In a small indoor robot a 120 g battery slides down between a wall and fixed ribs, and this part must press it against the ribs so that friction keeps it from rattling or working upward. It sits in a pocket in the wall, 25 x 17 mm with 2 mm corner radii and 3.5 mm deep; from the pocket's floor to the battery's face is 7 mm, give or take 1 mm with the pack's thickness. The battery must still go in and come out by hand, and six are needed a year.

The gap varies by 1 mm either way, so the pad has to be soft and thick compared with that. I take sponge 10 mm thick. In the 7 mm gap it is squeezed by 3 mm, or 30%, and by 20 to 40% over the range of packs, so it always presses and never goes solid. A 7.5 mm pad wouldn't touch the thinnest pack, which leaves a gap of 8 mm.

The outline is 24 x 16 mm with 2 mm corners, which leaves 0.5 mm all round in the pocket. Half of the squeezed thickness lies inside the pocket, whose edge, with an adhesive back, holds the pad when the battery slides past. It is cut by laser from foam sheet, which needs no die. The grip on the battery is to be tested by turning the robot over.

The model, in FreeCAD:

```python
"""Battery pad."""

import FreeCAD as App
import Part
from FreeCAD import Vector

FOAM = (24, 16, 10)  # soft sponge, squeezed 30% by the battery; 20 to 40% if that is 1 mm thinner or thicker
FOAM_R = 2

pad = Part.makeBox(*FOAM, Vector(-FOAM[0] / 2, -FOAM[1] / 2, 0))
upright = [e for e in pad.Edges if abs(e.BoundBox.ZLength - FOAM[2]) < 0.01]
pad = pad.makeFillet(FOAM_R, upright)

result = pad
Part.show(result)
```
